- A sampler's needle comes down from above and injects into a valve through this port, which must catch the needle, lead it into a soft seal, and press that seal tight.
- Needle: 0.72 mm thick; it may arrive 2 off centre.
- A needle guide lands on the port's top first, with up to 9 N.
- Valve: an upright 10-32 thread, 5.6 deep, with a cone below it.
- Seal: a plastic tube 1.59 outside, 0.7 bore, its mouth flared to 1.2, gripped by a ferrule in that cone. Tight, the ferrule's upper end is 5 below the valve's face, and the tube stands 11.2 above that end.
- All the closing force must go into the ferrule.
- Wetted by samples, buffers, acids and solvents. Changed with the seal. 500 a year.

Samples touch it, so it is 316 stainless steel, and being round but for two flats it is turned from bar.

The 10-32 stud is 6 long while the ferrule lies 5 below the valve's face. The head therefore stays 1 clear of the valve, and all of the thread's force goes into the ferrule.

The head is 12 across and 10 high. A 90 degree funnel 8 wide in its top catches a needle up to 3.6 off, against the 2 asked. A flat rim of 1.7 is left round it for the needle guide to land on. The funnel ends in an eye of 0.8, which centres the 0.72 needle just above the seal.

Below the eye, a bore of 1.6 takes the seal's tube. It is 11.2 deep from the stud's end, so the tube ends right under the eye and the needle has no gap to catch in.

Stud, bore and flats are made on the bar; the funnel is sunk from the other end.

A smooth round head would give a spanner no hold, and fingers alone cannot be relied on to press the ferrule tight or to free the port when the seal is changed. So the head has two milled flats, 10 across, on its lower 6; they end 0.4 below the funnel, and the rim above them stays whole.

The model, in OpenSCAD:

```openscad
// Needle port, upright; z = 0 is the underside of its head, 1 above the valve's face.

$fn = 96;

PORT_THREAD = 4.83;
PORT_THREAD_L = 6;
PORT_D = 12;
PORT_H = 10;
PORT_FLATS = 10;  // across, for a spanner
PORT_FLATS_H = 6;
PORT_NECK = 8;
SLEEVE_D = 1.6;
PORT_EYE = 0.8;
SEAL_TOP = 5.2;

r = PORT_D / 2;
thread = PORT_THREAD / 2;

module port() {
    difference() {
        rotate_extrude()
            polygon([
                [SLEEVE_D / 2, -PORT_THREAD_L],
                [thread - 0.55, -PORT_THREAD_L],
                [thread, 0.55 - PORT_THREAD_L],
                [thread, -1.5],
                [thread - 0.55, -1.5],
                [thread - 0.55, 0],
                [r - 0.3, 0],
                [r, 0.3],
                [r, PORT_H - 0.3],
                [r - 0.3, PORT_H],
                [PORT_NECK / 2, PORT_H],
                [PORT_EYE / 2, PORT_H - (PORT_NECK - PORT_EYE) / 2],
                [PORT_EYE / 2, SEAL_TOP],
                [SLEEVE_D / 2, SEAL_TOP]
            ]);

        // the two flats; the rim above them stays whole
        for (side = [-1, 1])
            translate([side * (PORT_FLATS + PORT_D) / 2, 0, 0])
                cube([PORT_D, PORT_D, 2 * PORT_FLATS_H], center = true);
    }
}

port();
```
